The plugs at the back of a foundry robot need a roof and a rear wall against falling flash and trolleys. The connector panel is 360 x 172 mm. Its centre is 432 mm behind the robot's upright axis and 250 mm above the floor, and it faces backwards and up at 45°. Plugs and cable bends need 200 mm in front of it; the highest socket is 38 mm above its middle, measured up the slope. The base there is 396 mm wide and 323 mm high, and the cables leave beside it. Flat plates, made separately, close the two ends. The guard stands loose on the floor and one person lifts it away. The robot's frame and counterweight turn within a 400 mm radius of the axis, and above 460 mm height beyond that; over the panel's upper edge they pass no lower than 333 mm, and from 375 mm outward no lower than 370 mm. The arm can reach down to the guard, so the controller must be set to keep it off. Yearly need: 300.

One folded sheet can be the rear wall, slope and roof, so no seam crosses the slope or the roof; only the welds of the two ends face the falling flash. I cut it by laser from 3 mm steel and give it two bends, of about 50° and 40°, with a 3 mm inside radius.

The rear wall stands 880 mm behind the axis and rises to 222 mm. The slope runs up to 428 mm, roughly parallel to the panel and 260 to 290 mm from it. The flat roof comes nearer: square to the panel it is about 240 mm from the middle, 204 mm from the highest socket and 156 mm from the upper edge, so the plugs just have their 200 mm. The flat roof ends 428 mm from the axis, 28 mm outside the turning parts, and passes over the base. It stops short of the panel's upper edge, which is 371 mm from the axis, so alone it lets flash fall on a strip 57 mm wide and slide down to the plugs. I ask the panel's designer to cover this strip with a lip of 1.5 mm steel, 360 mm long. Its foot, 20 mm wide, goes under the panel's four upper screws, and the thin sheet's bend clears their heads. From the panel's upper edge the lip stands 90 mm square off the panel: it ends under the roof, 440 mm from the axis and 380 mm high, and stays below the turning parts, as it is about 316 mm high at its foot, 377 mm from the axis, and 340 mm high at 400 mm.

A width of 520 mm leaves 124 mm in all beside the base. The guard stands 30 mm off centre, so 32 mm of that is on the side where the cables leave, one above another; the thickest is 20 mm. The sheet weighs 749 x 520 x 3 mm x 7.85 g/cm³ = 9 kg, and the two ends, also of 3 mm steel, add 4 kg each: at 17 kg one person can still lift the guard, but its weight alone doesn't hold it against a hard knock. Pushed 28 mm toward the robot, its roof is in the way of the turning parts. So I ask the designer of the robot's plinth, which is anchored to the same floor, for two steel posts inside the guard's rear corners, against the rear wall. Each is a 60 x 60 x 6 mm angle, 200 mm high, on a 150 mm square foot with two M12 floor anchors. Stops at the front edges of the ends would have to stay low, under the cables, and a knock higher up could tip the guard over them; the posts stand nearly as high as the rear wall. They must be bolted down before the robot runs; the guard still lifts away, to the rear. It is painted after the ends are welded on. The model still lacks the steel lip and the two posts.

CAD program (FreeCAD, mm):

```python
"""Guard hood. x = 0 is the robot's upright axis, with the rear toward -x, and z = 0 is the floor.

The width runs from y = 0 to -520 here; in place the hood is moved 290 mm toward +y, so its middle stands 30 mm beside the axis."""

import FreeCAD as App
import Part
from FreeCAD import Vector

GUARD_LINE = [(-880, 0), (-880, 222), (-636, 428), (-428, 428)]
GUARD_WIDTH = 520
GUARD_SHEET = 3


def folded(line, thickness, width):
    """Sheet bent along a line of corners (its middle), one thickness of radius inside."""
    points = [Vector(x, 0, z) for x, z in line]
    ways = [(b - a).normalize() for a, b in zip(points, points[1:])]
    outer, inner = [], []
    for at, before, after in zip(points, ways[:1] + ways, ways + ways[-1:]):
        mitre = (before + after).cross(Vector(0, 1, 0)) * (thickness / 2 / (1 + before.dot(after)))
        outer.append(at + mitre)
        inner.append(at - mitre)

    corners = outer + inner[::-1]
    sheet = Part.Face(Part.makePolygon(corners + corners[:1])).extrude(Vector(0, -width, 0))

    # the line turns the same way at every bend
    for side, radius in ((outer, 2 * thickness), (inner, thickness)):
        middles = [corner + Vector(0, -width / 2, 0) for corner in side[1:-1]]
        bends = [e for e in sheet.Edges
                 if any(e.CenterOfMass.distanceToPoint(m) < 0.01 for m in middles)]
        sheet = sheet.makeFillet(radius, bends)
    return sheet


result = folded(GUARD_LINE, GUARD_SHEET, GUARD_WIDTH)
Part.show(result)
```
